This plate is the floor of a small racing quadcopter. It ties four motor arms together and shields the camera from below.

Datum: centre of the board stack on the top face, x toward the tail.
- Boards: M3 holes on a 30.5 mm square.
- Standoffs, 5 mm across, on top at (±22.5, ±17), each with an M3 bolt from below.
- Arms underneath, running outward from the standoffs at 51 degrees to x. Each has a second M3 bolt at (±31.3, ±27.9) and a motor 76.5 mm from its standoff, lifting 12 N.
- The plate may add 0.5 mm to a motor's rise.
- Camera 19 mm wide and high, tilting 20 to 45 degrees about x = -30.5, 9.5 mm above the plate. It reaches 8 mm behind and 4 mm ahead of that axis.
- A head-on knock of 100 N below the camera.
- A battery strap passes round the middle.
- Material under 1 euro; 300 a year.

Every neighbour bolts to a flat face, so this is a flat plate, routed from 6 mm phenolic laminate to stay under 1 euro. Carbon would be stiffer but dearer. At 3 mm the plate's own bending would add an estimated 2 mm at a motor and miss the 0.5 mm limit by 1.5 mm. Twice the thickness bends an eighth as much, about 0.25 mm, which is within the limit. That adds some 13 g. It also takes 16 mm bolts in place of 12 mm ones, two to each arm, and these are asked of the frame's designer: through a 4 mm arm and this plate they reach 6 mm into a standoff. An 80 x 70 mm blank weighs 47 g, which stays under 1 euro up to 21 euros a kilo.

Round lobes of 5.8 mm radius surround the outer bolts and back up the arms against thrust. Between them the sides draw in to a 40 mm waist for the strap.

The guard is an arch 5.3 mm wide, with its front at x = -41, just ahead of the camera body even at 45 degrees. Over its 37 mm free span, 100 N gives 16 MPa with fixed ends. The camera's rear corner swings at 12.4 mm and dips 2.9 mm into the plate, so a bay 20.4 mm wide is cut there.

Four diagonal slots vent the middle and leave its centre joined. The outline and the screw holes are broken by 0.3 mm, except where standoffs need their full seat.

The part in build123d (millimetres):

```python
"""Bottom plate. z = 0 is its underside; the brief's datum, on the top face, lies at z = BOTTOM_T."""

import math
from build123d import *

BOTTOM_T = 6  # at 3 the plate's bending would lift a motor 2 mm
EDGE_BREAK = 0.3  # on outlines and screw holes, but not where a standoff bears
M3_CLEAR = 3.2
POST_X, POST_Y = 22.5, 17
ARM_ANGLE = 51
BOLT_PITCH = 14
CORNERS = [(-1, -1), (-1, 1), (1, -1), (1, 1)]
STACK_PITCH = 30.5  # 30.5 x 30.5 M3 flight controller stack
LOBE_R = 5.8
SIDE_ANGLE, SIDE_R = 31, 24
END_ANGLE = 57
REAR_BAY_R = 38
CAMERA_BAY, CAMERA_BAY_R = (-22.5, 10.2), 2  # takes the camera's heel from 15 to 50 degrees of tilt
GUARD_NOSE, GUARD_R, GUARD_W = -41, 57, 5.3
GUARD_CORNER_R = 1.2
CROSS_OUTER, CROSS_W = 11.5, 2.5  # four vent slots on the diagonals
CROSS_INNER = 4  # they leave the centre joined


def polar(start, length, angle):
    return (start[0] + length * math.cos(math.radians(angle)), start[1] + length * math.sin(math.radians(angle)))


def flipped(point):
    return (point[0], -point[1])


def four(point):
    return [(sx * point[0], sy * point[1]) for sx, sy in CORNERS]


def both(point):
    return [point, flipped(point)]


def corners_at(sketch, points):
    return [sketch.vertices().sort_by_distance((*p, 0))[0] for p in points]


def face_edges(part, seat_z=None):
    """The edges of both flat faces, less the rims on which the standoffs bear at seat_z."""
    levels = part.edges().filter_by(Plane.XY).group_by(Axis.Z)
    seats = [] if seat_z is None else [Vector(x, y, seat_z) for x, y in POST_HOLES]
    return [e for e in levels[0] + levels[-1] if not any(e.is_closed and (e.arc_center - seat).length < 1e-3 for seat in seats)]


POST = (POST_X, POST_Y)
OUTER_BOLT = polar(POST, BOLT_PITCH, ARM_ANGLE)
POST_HOLES = four(POST)
BOTTOM_HOLES = [*POST_HOLES, *four(OUTER_BOLT), *four((STACK_PITCH / 2, STACK_PITCH / 2))]


def bottom_outline():
    side, end = polar(OUTER_BOLT, LOBE_R, SIDE_ANGLE + 90), polar(OUTER_BOLT, LOBE_R, END_ANGLE - 90)
    side_root = (0, side[1] - side[0] * math.tan(math.radians(SIDE_ANGLE)))
    end_root = (end[0] - end[1] / math.tan(math.radians(END_ANGLE)), 0)
    bay_mouth = (-end_root[0] - CAMERA_BAY[1] / math.tan(math.radians(END_ANGLE)), CAMERA_BAY[1])
    with BuildSketch() as outline:
        with BuildLine():
            Line(side_root, side)
            ThreePointArc(side, polar(OUTER_BOLT, LOBE_R, ARM_ANGLE), end)
            mirror(about=Plane.YZ)
            Line(end, end_root)
            Polyline((-end[0], end[1]), bay_mouth, CAMERA_BAY, (CAMERA_BAY[0], 0))
            mirror(about=Plane.XZ)
        make_face()
        fillet(corners_at(outline, both(side_root)), SIDE_R)
        fillet(corners_at(outline, [end_root]), REAR_BAY_R)
        fillet(corners_at(outline, [*both(bay_mouth), *both(CAMERA_BAY)]), CAMERA_BAY_R)
        with BuildSketch() as guard:
            with Locations((GUARD_NOSE + GUARD_R, 0)):
                Circle(GUARD_R)
                Circle(GUARD_R - GUARD_W, mode=Mode.SUBTRACT)
            Rectangle(GUARD_R, 2 * OUTER_BOLT[1], align=(Align.MAX, Align.CENTER), mode=Mode.INTERSECT)
        guard_ends = [v for v in outline.vertices() if any(v.distance_to(arc) < 1e-3 for arc in guard.edges().filter_by(GeomType.CIRCLE))]
        fillet([v for v in guard_ends if abs(v.Y) > GUARD_W], GUARD_CORNER_R)
    return outline.sketch


def cross_outlines():
    with BuildSketch() as slots:
        with PolarLocations((CROSS_INNER + CROSS_OUTER) / 2, 4, 45):
            SlotCenterToCenter(CROSS_OUTER - CROSS_INNER, CROSS_W)
    return slots.sketch


outline, vents = bottom_outline(), cross_outlines()
with BuildPart() as plate:
    extrude(outline, BOTTOM_T, dir=(0, 0, 1))
    with Locations(*BOTTOM_HOLES):
        Hole(M3_CLEAR / 2)
    chamfer(face_edges(plate, seat_z=BOTTOM_T), EDGE_BREAK)
    extrude(vents, BOTTOM_T, dir=(0, 0, 1), mode=Mode.SUBTRACT)

result = plate.part
```
